This open tub carries a pool robot in chlorinated water. Coordinates: x from centre, y rearward, z from the pool floor, mm.

- Brushes: axes y ±180, z 47.5, radius 48.3; bearers screw on at (0, ±164.5, 99).
- Side plates seat at x ±163: y ±116, z 52; y ±155, z 113.
- Motor unit, lowered in: feet on z 17 at (±112, 64) and (±112, 108), adjustable by 0.5; 22 mm noses leave sideways at y 131, z 109.4.
- Basket: base z 25, inlet 189.4 × 31.4 at y -70.
- Foam filter: drops in, y -14 to 17.
- Shell screws: (±143.5, -127, 149); rear x ±50, ±108, z 103.5, where the shell's rear wall meets the tub's bosses at y 188.4.
- Front panel screws: x ±45, z 111; x ±75, z 143.
- Under the floor: skirt screws (±112, -103), (±108, -41), (0, -37); drain flap screws (±58, 82), (0, -93.5), (±70, -93.5).
- Sensor: (-62, 34), screws ±17 in x.
- Lift: 150 N. Yearly: 20,000.

The tub joins many neighbours at fixed places, so at 20,000 a year one ABS injection moulding with 3 mm walls suits it. Slides form the side and rear bosses and the front holes.

Both ends step up from the floor at z 14 to shelves at z 99. That leaves over 2 mm round the brushes. The motor noses leave through slots 24 wide at their axis and open at the top, so the unit drops straight in. The slots' edges lean 4° so that the steel shuts cleanly. Foot holes of 5.6 let 4.2 screws shift by 0.7 each way.

A collar round the suction mouth rises to z 32 and enters the basket's inlet with about 0.5 of play. The bosses for the skirt and nose flap end at z 25, so the basket rests on them and needs no other seats. Rails 31.8 apart hold the foam filter, and their flared tops lead it in. Eight slots and eight round holes, covered from below by the flaps, drain the hull.

CAD program (build123d, mm):

```python
"""Chassis."""

import math
from build123d import *

DRAFT = 0.6
CORNER_R = 1.5
ROOT_R = 0.7
SHUT_OFF = 5  # the lean of steel that shuts on steel
FAR = 300  # reach of a cutting body
PILOT = {2.9: 2.3, 4.2: 3.35, 6.3: 5.05}  # cored holes for thread-forming screws
CLEAR = {2.9: 3.3, 4.2: 4.6}
BOSS = {2.9: 6.2, 4.2: 8.4}
SPACER_D = 5
SQUEEZE = 0.2
WHEEL_Y, WHEEL_Z = 152, 73
PLATE_SCREWS = [(s * y, z) for s in (-1, 1) for y, z in ((116, 52), (155, 113))]
PLATE_SEAT = 163
MODULE = 2
RING_TEETH = 54
PINION_TEETH = 12
BRUSH_TEETH = 16
DRIVE_ANGLE = 120  # from +y toward +z, about the rear wheel
DRIVE_OFFSET, BRUSH_OFFSET = (MODULE * (RING_TEETH - z) / 2 for z in (PINION_TEETH, BRUSH_TEETH))
DRIVE_Y = WHEEL_Y + DRIVE_OFFSET * math.cos(math.radians(DRIVE_ANGLE))
DRIVE_Z = WHEEL_Z + DRIVE_OFFSET * math.sin(math.radians(DRIVE_ANGLE))
SUPPORT_SCREW_Y = 164.5
FLOOR_Z, SHELF_Z, RIM_Z, REAR_RIM_Z = 14, 99, 150, 128
TUB_WALL, TUB_X, TUB_FRONT, TUB_REAR = 3, 154.3, -172, 188
TUB_PLAN = [(100, TUB_FRONT, 40), (TUB_X, -163, 4), (TUB_X, TUB_REAR, 4)]
TUB_SIDE = [(127, FLOOR_Z, 7), (129, 68, 18), (160, SHELF_Z, CORNER_R), (FAR, SHELF_Z), (FAR, FAR)]
TUB_RIM = [(-FAR, RIM_Z), (24, RIM_Z), (36, REAR_RIM_Z), (FAR, REAR_RIM_Z)]
MOUTH_Y, MOUTH_X, MOUTH_W, COLLAR_Z = -70, 92, 26, 32
SKIRT_SCREWS = [(s * x, MOUTH_Y + y) for s in (-1, 1) for x, y in ((112, -33), (108, 29))] + [(0, MOUTH_Y + 33)]
DRAINS = [(s * 58, 82) for s in (-1, 1)]
NOSE_DRAIN, NOSE_SLOTS = (85, -119.5, -87.5), 8  # half width, front and rear edge of the flap that is lowest when the robot hangs by its handle
NOSE_SCREWS = [(x, NOSE_DRAIN[2] - 6) for x in (-70, 0, 70)]
GUIDE_LOW, GUIDE_HIGH, GUIDE_PLAY, RAIL_X, RAIL_TOP, RAIL_FLARE = 33, 60, 0.8, 139, 120, 8  # ribs that lead the basket onto its collar, and the foam frame between its rails
SCRAPER_T, FLAP_T = 2, 1.5
NOSE_SLOT = 12
NOSE_SLOT_LEAN = 4
SHELL_SCREWS = [(s * 143.5, -127, 149) for s in (-1, 1)]  # reached from below, behind the front brush
REAR_SCREWS = [(s * x, 103.5) for s in (-1, 1) for x in (50, 108)]  # reached between bumper and rear brush
CURTAIN_Y = 189.4
CURTAIN_T = 3.4
CURTAIN_TOP = 172
FRONT_SCREWS = [(s * x, z) for s in (-1, 1) for x, z in ((45, 111), (75, 143))]
SENSOR_AT, SENSOR_EARS, SENSOR_SEAT = (-62, 34), 17, 25
BOX_FEET, FOOT_HOLE = [(s * 112, y) for s in (-1, 1) for y in (64, 108)], 5.6  # the feet float until the side plates have placed the noses
BASKET_X = 127
BASKET_Y1 = -24
BASKET_Z0 = 25
BASKET_Z1 = 162
BASKET_DRAFT = 1
BASKET_STEP = ((-120, 72), (-150, 103))  # clears the front brush's bay
FRAME_Y0 = -14
FRAME_Y1 = 17
FOAM_Y1 = 8
FRAME = [(143.5, FLOOR_Z + TUB_WALL, 5), (145, 164, 6), (114.5, 211, 6)]


def tan(degrees):
    return math.tan(math.radians(degrees))


def polar(radius, degrees):
    return radius * math.cos(math.radians(degrees)), radius * math.sin(math.radians(degrees))


def both(half):
    """A symmetric outline from the corners of its right half."""
    return [*half, *((-p[0], *p[1:]) for p in reversed(half) if p[0])]


def rect(u0, u1, v0, v1, radius=0):
    return [(u0, v0, radius), (u1, v0, radius), (u1, v1, radius), (u0, v1, radius)]


def outline(corners, grow=0.0, w=0.0):
    """A closed wire at height w through corners (u, v) or (u, v, radius), moved outward by grow."""
    points = [Vector(c[0], c[1], w) for c in corners]
    sense = math.copysign(1, sum(a.X * b.Y - b.X * a.Y for a, b in zip(points, points[1:] + points[:1])))
    bends = []
    for k, (point, corner) in enumerate(zip(points, corners)):
        come, go = (point - points[k - 1]).normalized(), (points[(k + 1) % len(points)] - point).normalized()
        point = point + (come + go).cross(Vector(0, 0, sense)) * (grow / (1 + come.dot(go)))
        turn = math.atan2(come.cross(go).Z, come.dot(go))
        if len(corner) > 2 and corner[2]:
            radius = max(corner[2] + grow * math.copysign(1, turn * sense), 0.3)
            leg = radius * abs(math.tan(turn / 2))
            bends.append((point - come * leg, point + (go - come).normalized() * (math.hypot(radius, leg) - radius), point + go * leg))
        else:
            bends.append((point,))
    edges = []
    for bend, following in zip(bends, bends[1:] + bends[:1]):
        edges += [Edge.make_three_point_arc(*bend)] if len(bend) > 1 else []
        edges.append(Edge.make_line(bend[-1], following[0]))
    return Wire(edges)


def tapered(face, w0, w1, draft):
    """A face at height w0 extruded to w1, narrowing on the way by the draft."""
    way = Vector(0, 0, math.copysign(1, w1 - w0))
    solid = Solid.extrude(face, way * abs(w1 - w0))
    sides = [f for f in solid.faces() if abs(f.normal_at().Z) < 0.5]
    return solid.draft(sides, Plane((0, 0, w0), z_dir=way), draft) if draft else solid


def prism(corners, w0, w1, draft=0.0, grow=0.0, on=Plane.XY):
    """An outline extruded from w0 to w1 along the normal of a plane, narrowing on the way by the draft."""
    return tapered(Face(outline(corners, grow, w0)), w0, w1, draft).moved(on.location)


def peg(d, w0, w1, at=(0, 0), draft=DRAFT, on=Plane.XY):
    """A round boss or core pin, d across at w0 and narrowing toward w1."""
    base, high = Plane((at[0], at[1], w0), z_dir=(0, 0, w1 - w0)), abs(w1 - w0)
    return (Solid.make_cone(d / 2, d / 2 - high * tan(draft), high, base) if draft else Solid.make_cylinder(d / 2, high, base)).moved(on.location)


def bore(d, w0, w1, at=(0, 0), on=Plane.XY):
    return peg(d, w0, w1, at, 0, on)


def boss(screw, end, root, at, on=Plane.XY):
    """A screw boss that widens from its end toward its root."""
    return peg(BOSS[screw], end, root, at, -DRAFT, on)


def pilot(screw, mouth, floor, at, on=Plane.XY):
    return peg(PILOT[screw], mouth, floor, at, 0.52, on)


def rib(a, b, thick, w0, w1, on=Plane.XY):
    """A drafted rib from point a to point b, thick at its root w0."""
    side = Vector(b[1] - a[1], a[0] - b[0]).normalized() * (thick / 2)
    return prism([(p[0] + s * side.X, p[1] + s * side.Y) for p, s in ((a, 1), (b, 1), (b, -1), (a, -1))], w0, w1, DRAFT, on=on)


def corners_of(part, side=1):
    """The sharp edges of a body: those inside its corners (1), or outside them (-1)."""
    faces, found = {}, []
    for face in part.faces():
        for edge in face.edges():
            other = faces.setdefault(edge, face)
            if other != face and side * face.normal_at(edge @ 0.5).cross(edge % 0.5).dot(other.normal_at(edge @ 0.5)) > 0.6:
                found.append(edge)
    return ShapeList(found)


SIDE = Plane.YZ  # sketches in y and z, extruded along x
FRONT = Plane((0, 0, 0), (-1, 0, 0), (0, 1, 0))  # sketches in -x and z, extruded along y


def across(corners, grow=0.0, half=FAR):
    """A side view in y and z, extruded to both sides."""
    return prism(corners, -half, half, grow=grow, on=SIDE)


def curtain_face(z, side):
    """The y of the front (-1) or back (1) face of the shell's rear wall, which the tub's rear bosses meet."""
    return CURTAIN_Y + side * (CURTAIN_T / 2 - (CURTAIN_TOP - z) * tan(DRAFT))


def slot_edge(side, z, play=0.0):
    """A point on the front (-1) or rear (1) edge of a motor's slot."""
    return DRIVE_Y + side * (NOSE_SLOT - play + (z - DRIVE_Z) * tan(NOSE_SLOT_LEAN)), z


def tub_body(depth):
    plan = [(x, y, max(radius, depth + 2)) for x, y, radius in TUB_PLAN]
    return across(both(TUB_SIDE), -depth) & prism(both(plan), RIM_Z + depth, 0, DRAFT, -depth)


def above_rim():
    return across([*TUB_RIM, (FAR, FAR), (-FAR, FAR)])


def mouth(grow=0.0):
    return [(x, y, MOUTH_W / 2 - 3 + grow) for x, y, _ in rect(-MOUTH_X - grow, MOUTH_X + grow, MOUTH_Y - MOUTH_W / 2 - grow, MOUTH_Y + MOUTH_W / 2 + grow)]


def front_holes():
    return [bore(CLEAR[4.2], TUB_FRONT - 8, TUB_FRONT + 5, (-x, z), FRONT) for x, z in FRONT_SCREWS]


def pinion_slots():
    slot = [*((*slot_edge(k, DRIVE_Z - NOSE_SLOT), 10) for k in (-1, 1)), *(slot_edge(k, RIM_Z) for k in (1, -1))]
    return [prism(slot, s * 145, s * 158, on=SIDE) for s in (-1, 1)]


def drain_holes():
    return [(x + u, y + v) for x, y in DRAINS for u, v in (polar(15, 45 + 90 * k) for k in range(4))]


def nose_slots():
    half, front, rear = NOSE_DRAIN
    pitch = 2 * (half - 5) / NOSE_SLOTS
    return [prism(rect(x + 2, x + pitch - 2, front + 4, rear - 13.5, 2), FLOOR_Z, FLOOR_Z + TUB_WALL) for x in (pitch * k - half + 5 for k in range(NOSE_SLOTS))]


def guide(foot, way, ramp, length, low, high, thick):
    """A rib on the floor that runs from foot along way. Its edge stands upright to the height low, and leans back by ramp up to the height high."""
    face = Plane((*foot, 0), (*way, 0), (way[1], -way[0], 0))
    end = (foot[0] + way[0] * length, foot[1] + way[1] * length)
    return rib(foot, end, thick, FLOOR_Z + TUB_WALL, high) & prism([(-1, 0), (-1, low - (high - low) / ramp), (ramp, high), (FAR, high), (FAR, 0)], -5, 5, on=face)


def basket_guides():
    shrink = (BASKET_Z1 - BASKET_Z0) * tan(BASKET_DRAFT) - GUIDE_PLAY
    side, rear, front = BASKET_X - shrink, BASKET_Y1 - shrink, BASKET_STEP[0][0] + (BASKET_STEP[0][1] - BASKET_Z0) * tan(BASKET_DRAFT) - GUIDE_PLAY
    sides = [((s * side, MOUTH_Y + k * 24), (s, 0), 11, TUB_X - side - 2) for s in (-1, 1) for k in (-1, 1)]
    ends = [rib for x in (-57, 57) for rib in (((x, rear), (0, 1), 9, FRAME_Y0 - rear - 1), ((x, front), (0, -1), 5.5, 7))]
    return [[guide(*place, GUIDE_LOW, GUIDE_HIGH, 2.6) for place in places] for places in (sides, ends)]


def frame_rails():
    ends = ((FRAME_Y0 - 0.4, -1), (FRAME_Y1 + 0.4, 1))
    rails = [rib((s * RAIL_X, y + k * 1.8), (s * 153, y + k * 1.8), 3.6, FLOOR_Z + TUB_WALL, RAIL_TOP) for s in (-1, 1) for y, k in ends]
    return rails, [guide((s * RAIL_X, y + k * 0.1), (0, k), RAIL_FLARE, RAIL_FLARE + 1, RAIL_TOP - 2, RAIL_TOP + 14, 3.8) for s in (-1, 1) for y, k in ends]


def screw_well(x, y, top, wall=0.0, reach=0.0):
    """The shaft in the side wall through which a driver reaches a shell screw from below."""
    inner, outer = abs(x) - 4.6, TUB_X - 4.4 + wall + reach
    return prism(rect(*sorted((math.copysign(inner, x), math.copysign(outer, x))), y - 4.6, y + 4.6, 3), top, 0, -DRAFT, wall)


def rear_pilots():
    return [pilot(4.2, curtain_face(z, -1), TUB_REAR - 12, (-x, z), FRONT) for x, z in REAR_SCREWS]


SPACERS = [(at, FLOOR_Z - thick + SQUEEZE) for places, thick in ((SKIRT_SCREWS, SCRAPER_T), (DRAINS + NOSE_SCREWS, FLAP_T)) for at in places]  # where, and how far down
SPRUE_Z = FLOOR_Z - SCRAPER_T + SQUEEZE

floor = FLOOR_Z + TUB_WALL
sensor = [(SENSOR_AT[0] + s * SENSOR_EARS, SENSOR_AT[1]) for s in (-1, 1)]
(rails, flares), (side_guides, end_guides) = frame_rails(), basket_guides()
with BuildPart() as room:
    add(tub_body(TUB_WALL))
    add([screw_well(x, y, z, 2.2, 4.2) for x, y, z in SHELL_SCREWS], mode=Mode.SUBTRACT)
    fillet(corners_of(room.part, -1).filter_by_position(Axis.Z, 0, RIM_Z), CORNER_R)
    add(rails + side_guides, mode=Mode.SUBTRACT)
    add([rib((-152, y), (152, y), 2, floor, floor + 7) for y in (FRAME_Y0 - 2.2, FRAME_Y1 + 2.2)], mode=Mode.SUBTRACT)
    add([boss(2.9, BASKET_Z0, FLOOR_Z, at) for at, _ in SPACERS] + [boss(2.9, SENSOR_SEAT, FLOOR_Z, at) for at in sensor], mode=Mode.SUBTRACT)
    add([rib((s * 142, FOAM_Y1), (s * 154, FOAM_Y1), 4.2, floor, RIM_Z - 1) - prism(both([(FRAME[0][0], 0), FRAME[1][:2]]), FRAME_Y0, FRAME_Y1, grow=0.5, on=FRONT) for s in (-1, 1)], mode=Mode.SUBTRACT)  # close on the frame's sides, and stop its lugs if it is the wrong way round
    add(prism(mouth(), FLOOR_Z, COLLAR_Z - 3, 1, 2.4), mode=Mode.SUBTRACT)  # the basket slips over this collar
    add([prism(rect(x - 4.4, x + 4.4, TUB_REAR - 14, TUB_REAR), SHELF_Z, z + 4.3, DRAFT) for x, z in REAR_SCREWS], mode=Mode.SUBTRACT)
    fillet(corners_of(room.part, -1).filter_by_position(Axis.Z, 0, RIM_Z), ROOT_R)
    add([*flares, *end_guides, prism(mouth(), COLLAR_Z - 3, COLLAR_Z, 25, 2.1)], mode=Mode.SUBTRACT)
    add(tub_body(TUB_WALL) & prism(rect(-4.5, 4.5, TUB_FRONT, -SUPPORT_SCREW_Y), SHELF_Z, SHELF_Z + 9, -SHUT_OFF))  # the flat seat of the front bearer's screw
    add(peg(6, floor, floor - 1.5, draft=20))  # over the sprue's pad
with BuildPart() as tub:
    add(tub_body(0))
    add([room.part, above_rim()], mode=Mode.SUBTRACT)
    add([peg(SPACER_D, FLOOR_Z, low, at) for at, low in SPACERS] + [peg(9, FLOOR_Z, SPRUE_Z, draft=20)])
    add([bore(BOSS[4.2] - 0.4, TUB_REAR - 2, curtain_face(z, -1), (-x, z), FRONT) for x, z in REAR_SCREWS])
    add([peg(BOSS[4.2], s * PLATE_SEAT, s * (TUB_X - 2.2), at, -DRAFT, SIDE) for s in (-1, 1) for at in PLATE_SCREWS])
    fillet([edge for edge in corners_of(tub.part) if edge.is_closed and abs(edge.center().X) > TUB_X - 2], ROOT_R)
    add([pilot(4.2, s * PLATE_SEAT, s * (TUB_X - 5), at, SIDE) for s in (-1, 1) for at in PLATE_SCREWS] + front_holes() + rear_pilots(), mode=Mode.SUBTRACT)
    add([screw_well(x, y, z - TUB_WALL) for x, y, z in SHELL_SCREWS] + [bore(CLEAR[4.2], z - 4, z + 1, (x, y)) for x, y, z in SHELL_SCREWS], mode=Mode.SUBTRACT)
    add(pinion_slots() + nose_slots() + [prism(mouth(), FLOOR_Z, COLLAR_Z + 1, 1)], mode=Mode.SUBTRACT)
    add([pilot(2.9, low, BASKET_Z0 - 1.8, at) for at, low in SPACERS] + [pilot(2.9, SENSOR_SEAT, floor - 0.5, at) for at in sensor], mode=Mode.SUBTRACT)
    add([bore(13, FLOOR_Z, floor, at) for at in drain_holes()] + [bore(10.4, FLOOR_Z, floor, SENSOR_AT)] + [bore(FOOT_HOLE, FLOOR_Z, floor, at) for at in BOX_FEET], mode=Mode.SUBTRACT)
    add([bore(CLEAR[4.2], SHELF_Z, SHELF_Z + TUB_WALL, (0, s * SUPPORT_SCREW_Y)) for s in (-1, 1)], mode=Mode.SUBTRACT)

result = tub.part
```
